Large plastic bottles burst in a centrifuge unless something backs their walls. This part fills the space between a bottle and its aluminium bucket.

Measured from the bucket's inner floor, the bore is 103 mm across at the bottom, with a 23 mm corner radius, and 105 mm across at 105 mm height. Above that is a ledge at 107 mm, which must stay free.

The bottle is 96 mm across at the heel, with a 20.5 mm corner radius, and widens by 0.55 degrees a side. Its straight wall ends up to 104 mm above its base. At speed it presses outwards with up to 4 MPa. It must slide in and out by hand, and so must your part, without trapping air. It is autoclaved empty at 121 °C. We need 4,000 a year.

The sleeve only has to pass pressure on to the bucket, so the fit matters more than strength. It leaves 0.12 mm a side to the bucket and 0.2 mm to the bottle. The bottle thus swells 0.32 mm before metal backs it, a strain of 0.32 / 48 = 0.7%.

Both faces lean 0.55 degrees. That follows bucket and bottle, frees everything after the first few millimetres of lift, and serves as moulding draft. The wall is an even 3.2 mm with a 2 mm floor, and inner and outer corners follow the bottle's heel and the bucket's corner.

At 107 mm high it covers the bottle's whole straight wall and stops level with the ledge. Twelve flutes outside, 0.7 mm deep, end 3 mm below the rim. They let the air out until the last millimetre or so of insertion, between broad ribs that still carry the load.

Injection-moulded PP stands the autoclave.

The part in FreeCAD (millimetres):

```python
"""Bottle sleeve."""

from math import radians, tan
import FreeCAD as App
import Part
from FreeCAD import Vector

FLOOR_CORNER = 23
BORE_R = 51.5
SLEEVE_H, SLEEVE_FLOOR, SLEEVE_RIBS, SLEEVE_PLAY, SLEEVE_DRAFT = 107, 2, 12, 0.12, 0.55
BOTTLE_R = 48
BOTTLE_HEEL, BOTTLE_PLAY = FLOOR_CORNER - 2.5, 0.2


def lean(height, angle):
    return height * tan(radians(angle))


def tapered(foot, top, z, radius):
    """A cone from z up to the top of the sleeve, with its foot rounded."""
    cone = Part.makeCone(foot, top, SLEEVE_H - z, Vector(0, 0, z))
    return cone.makeFillet(radius, [e for e in cone.Edges if e.CenterOfMass.z < z + 1])


bore, wall, draft, rim = BOTTLE_R + BOTTLE_PLAY, BORE_R - SLEEVE_PLAY, lean(SLEEVE_H, SLEEVE_DRAFT), SLEEVE_H - 3
sleeve = tapered(wall, wall + draft, 0, FLOOR_CORNER)
sleeve = sleeve.cut(tapered(bore, bore + lean(SLEEVE_H - SLEEVE_FLOOR, SLEEVE_DRAFT), SLEEVE_FLOOR, BOTTLE_HEEL))

# air leaves between broad ribs
sections = []
for z, width in ((0, 7), (rim, 5)):
    x = wall + lean(z, SLEEVE_DRAFT)
    sections.append(Part.makePolygon([
        Vector(x - 0.7, -width / 2, z),
        Vector(x + 0.7, -width / 2, z),
        Vector(x + 0.7, width / 2, z),
        Vector(x - 0.7, width / 2, z),
        Vector(x - 0.7, -width / 2, z),
    ]))
flute = Part.makeLoft(sections, True)
sleeve = sleeve.cut([flute.rotated(Vector(0, 0, 0), Vector(0, 0, 1), 15 + i * 360 / SLEEVE_RIBS)
                     for i in range(SLEEVE_RIBS)])

result = sleeve
Part.show(result)
```
